Behind a robot's round base sits a connector box, and this part forms its top and both sides; it comes off to the rear whenever the backup cells inside are changed. From the base's centre at floor level, with y to the rear, it lands on two M5 pads at x = ±70, y = 147, z = 172 mm, and on ears whose outer faces are at x = ±100 mm before powder coating, with M4 nuts at y = 274 and z = 45 and 155 mm. The box's floor is at z = 22 mm and its back at y = 286 mm. In front rises the cast drum, which narrows upward from a radius of about 156 mm at z = 22 mm to a radius of 139 mm at the pads, and one side carries a rating plate on four M3, 67 by 53 mm, centred at y = 210, z = 102 mm. Foam inside presses lightly outward; the place is dusty, and 800 are needed a year. The motors' 220 V leads pass through the box, so the hood must be earthed to the base.

Top and two sides in one piece make a U with only two bends and no corner seams for dust. It is 2 mm mild steel, cut by laser, bent with a 2 mm inner radius and powder-coated. Serrated washers under the two M5 screws bite through the coat and earth the hood to the base.

The sides are meant to slide over the ears, and the open rear lets the hood draw off backward past the connector. The ears measure 200 mm across, and with some 0.08 mm of powder on each inner face and on each ear, an inside of the same 200 mm would be about 0.32 mm too tight. The inside is therefore 201 mm wide, which leaves about 0.7 mm of play in all; the M4 screws then draw the sides in to the ears. Two 5.5 mm holes in the top and two of 4.5 mm in each side meet the given threads.

The front edges follow the casting. The top is cut to a radius of 142 mm, about 3 mm clear of the drum, and the sides slope back from y = 106 mm to 124 mm at the bottom, where the drum is wider. The rating plate's M3 holes are tapped straight into the sheet: 2 mm gives four turns of thread, enough for a label.

The part in CadQuery (millimetres):

```python
"""Box hood."""

import cadquery as cq

SHEET = 2
CLEAR = {4: 4.5, 5: 5.5}
DRUM_R = 138
DRUM_KINK_Z = 140
PAD_TOP = 172
BOX_HALF, BOX_Y, BOX_FLOOR = 102.5, 286, 22  # inside, each side stands 0.5 off its ear, for the powder coat and to slide
HOOD_SCREWS = [(BOX_Y - 12, z) for z in (45, 155)]
RATING_PLATE = (76, 62, 210, 102)

HOOD_TOP, HOOD_FRONT, HOOD_ARC = PAD_TOP + SHEET, (106, 124), DRUM_R + 4


def bent_block(half, top, radius):
    """A block over the hood's length, with its two upper long edges rounded."""
    return (
        cq.Workplane("XY", origin=(0, HOOD_FRONT[0], BOX_FLOOR))
        .box(2 * half, BOX_Y - HOOD_FRONT[0], top - BOX_FLOOR, centered=(True, False, False))
        .edges("|Y and >Z")
        .fillet(radius)
    )


# a sheet section with bends of one thickness inside
hood = bent_block(BOX_HALF, HOOD_TOP, 2 * SHEET).cut(bent_block(BOX_HALF - SHEET, HOOD_TOP - SHEET, SHEET))

# the sides follow the cone
cone_side = (
    cq.Workplane("YZ")
    .polyline([(HOOD_FRONT[0], BOX_FLOOR), (HOOD_FRONT[1], BOX_FLOOR), (HOOD_FRONT[0], DRUM_KINK_Z)])
    .close()
    .extrude(BOX_HALF + 1, both=True)
)
drum = cq.Workplane("XY", origin=(0, 0, HOOD_TOP)).circle(HOOD_ARC).extrude(5, both=True)

hood_screws = (
    cq.Workplane("XY", origin=(0, 0, HOOD_TOP))
    .pushPoints([(-70, 147), (70, 147)])
    .circle(CLEAR[5] / 2)
    .extrude(5, both=True)
)
side_screws = (
    cq.Workplane("YZ")
    .pushPoints(HOOD_SCREWS)
    .circle(CLEAR[4] / 2)
    .extrude(BOX_HALF + 1, both=True)
)
rating_plate_screws = (
    cq.Workplane("YZ", origin=(-BOX_HALF, *RATING_PLATE[2:]))
    .rarray(RATING_PLATE[0] - 9, RATING_PLATE[1] - 9, 2, 2)
    .circle(3 / 2)
    .extrude(2 * SHEET, both=True)
)

result = hood.cut(cone_side).cut(drum).cut(hood_screws).cut(side_screws).cut(rating_plate_screws)
```
